- Foot of a post that holds a torch cleaning unit beside a welding robot.
- Above: a square steel tube, 60 × 60 × 4 mm, welded on centrally and closed at its top by another welded plate.
- Below: a 20 mm steel floor plate that can be tapped. Its nearest edge is 117 mm from the post's middle.
- Load: 15 kg on the post, and a torch that may lean on the cleaner with 200 N, 0.9 m up.
- It must come off again with a hexagon key when the station is moved.
- 600 a year

The leaning torch makes 200 × 0.9 = 180 N m at the floor, and that sizes the foot. It is a square of 160 mm, which stays 37 mm inside the floor plate's edge. Four 11 mm holes for M10 screws stand 120 mm apart, clear of the tube for the key. Each of the two pulled screws takes 180 / 0.12 / 2 = 750 N.

Between tube and screws the plate bends with 1,500 N × 30 mm = 45 N m. At 10 mm thick that makes 17 MPa, so it stays flat.

S235 welds readily to the tube, and laser cutting gives outline and holes in one pass. A 20 mm hole in the middle lets hot air out of the tube while the last seam closes it.

CAD program (build123d, mm):

```python
"""Post foot."""

import math
from typing import NamedTuple
from build123d import *

PZ = (0, 0, 1)
ORIGIN = (0, 0, 0)
PITCH = {3: 0.5, 4: 0.7, 5: 0.8, 6: 1, 8: 1.25, 10: 1.5, 12: 1.75, 16: 2, 20: 2.5}
CLEAR = {3: 3.4, 4: 4.5, 5: 5.5, 6: 6.6, 8: 9, 10: 11, 12: 13.5, 16: 18}
COUNTERBORE = {3: 6, 4: 8, 5: 10, 6: 11, 8: 14, 10: 17.5, 16: 26}
DRILL_POINT = 140


def spot(way, level, u, v):
    """A point on the plane square to way: (u, v) are (y, z), (x, z) or (x, y)."""
    return (level, u, v) if way[0] else (u, level, v) if way[1] else (u, v, level)


def spots(way, level, pattern):
    return [spot(way, level, u, v) for u, v in pattern]


def grid(us, vs):
    return [(u, v) for u in us for v in vs]


def oblong(u0, u1, v0, v1, r):
    return [(u0, v0, r), (u1, v0, r), (u1, v1, r), (u0, v1, r)]


def disc(d, u=0, v=0):
    return oblong(u - d / 2, u + d / 2, v - d / 2, v + d / 2, d / 2)


def outline(way, level, corners, inset=0):
    """A closed wire through corners (u, v, radius), listed anticlockwise, moved inward by inset."""
    points, arcs = [Vector(u, v) for u, v, _ in corners], []
    for k, (p, (_, _, r)) in enumerate(zip(points, corners)):
        a, b = (p - points[k - 1]).normalized(), (points[(k + 1) % len(points)] - p).normalized()
        turn = math.atan2(a.cross(b).Z, a.dot(b))
        p += Vector(-a.Y - b.Y, a.X + b.X) * (inset / (1 + a.dot(b)))
        r = r and max(r - inset * math.copysign(1, turn), 0.5)
        leg = r * math.tan(abs(turn) / 2)
        arcs.append([Vector(spot(way, level, q.X, q.Y)) for q in (p - a * leg, p + (b - a).normalized() * (r / math.cos(turn / 2) - r), p + b * leg)])
    edges = []
    for arc, following in zip(arcs, arcs[1:] + arcs[:1]):
        if (arc[2] - arc[0]).length > 1e-5:
            edges.append(Edge.make_three_point_arc(*arc))
        if (following[0] - arc[2]).length > 1e-5:
            edges.append(Edge.make_line(arc[2], following[0]))
    return Wire(edges)


def prism(way, corners, start, end):
    return Solid.extrude(Face(outline(way, start, corners)), Vector(spot(way, end - start, 0, 0)))


def half_section(profile):
    """The face to revolve about z, through points (diameter, z)."""
    points = [(d / 2, 0, z) for k, (d, z) in enumerate(profile) if (d, z) != profile[k - 1]]
    return Face(Wire.make_polygon(points))


def spun(profile, at=ORIGIN, way=PZ):
    return Plane(at, z_dir=way).location * Solid.revolve(half_section(profile), 360, Axis.Z)


class Holes(NamedTuple):
    """Drilled, reamed or tapped holes; sink is a counterbore (d, depth), or with depth 0 a 90 degree countersink."""
    name: str
    way: tuple
    points: list
    d: float
    depth: float
    kind: str = "drill"
    sink: tuple = ()
    over: float = 0  # metal that may stand above the mouth
    fine: float = 0  # the pitch of a fine thread
    point: float = DRILL_POINT
    past: float = 1  # how far the drill goes past a reamer

    @property
    def pitch(self):
        return self.fine or PITCH[self.d]

    @property
    def drill(self):
        """Diameter and full depth of the drilled hole."""
        if self.kind == "tap":
            return self.d - self.pitch, self.depth + 2 * self.pitch
        return (self.d - 0.2, self.depth + self.past) if self.kind == "ream" else (self.d, self.depth)

    def cutters(self):
        d, depth = self.drill
        mouth = [(self.d, self.over)]
        if self.sink:
            wide, deep = self.sink
            mouth = [(wide, self.over), (wide, -deep), (self.d, -(deep or (wide - self.d) / 2))]
        tip = depth + d / 2 / math.tan(math.radians(self.point / 2))
        return [spun([(0, self.over), *mouth, (self.d, -self.depth), (d, -self.depth), (d, -depth), (0, -tip)], p, self.way) for p in self.points]


class Pocket(NamedTuple):
    """All metal inside an outline is milled away, from height above level down to level."""
    name: str
    way: tuple
    level: float
    corners: list
    height: float

    def cutters(self):
        return [prism(self.way, self.corners, self.level, self.level + sum(self.way) * self.height)]


def clearance(name, way, level, pattern, size, through, sunk=0, **more):
    return Holes(name, way, spots(way, level, pattern), CLEAR[size], through + 0.5, **({"sink": (COUNTERBORE[size], sunk)} if sunk else {}), **more)


def machine(*features, at=Location()):
    """Cuts the features from the part that is being built."""
    for batch in ([f for f in features if not isinstance(f, Holes)], [f for f in features if isinstance(f, Holes)]):
        if batch:
            add([at * cutter for feature in batch for cutter in feature.cutters()], mode=Mode.SUBTRACT, clean=False)


def plate(corners, thickness, *features):
    with BuildPart() as part:
        extrude(Face(outline(PZ, 0, corners)), thickness, dir=PZ)
        machine(*features)
    return part.part


POST_PLATE_T = 10
POST_FOOT, POST_SCREWS = oblong(-80, 80, -80, 80, 10), grid((-60, 60), (-60, 60))
POST_VENT = disc(20)
POST_FOOT_HOLES = clearance("screws", PZ, POST_PLATE_T, POST_SCREWS, 10, POST_PLATE_T)

result = plate(POST_FOOT, POST_PLATE_T, POST_FOOT_HOLES, Pocket('vent', PZ, 0, POST_VENT, POST_PLATE_T))
```
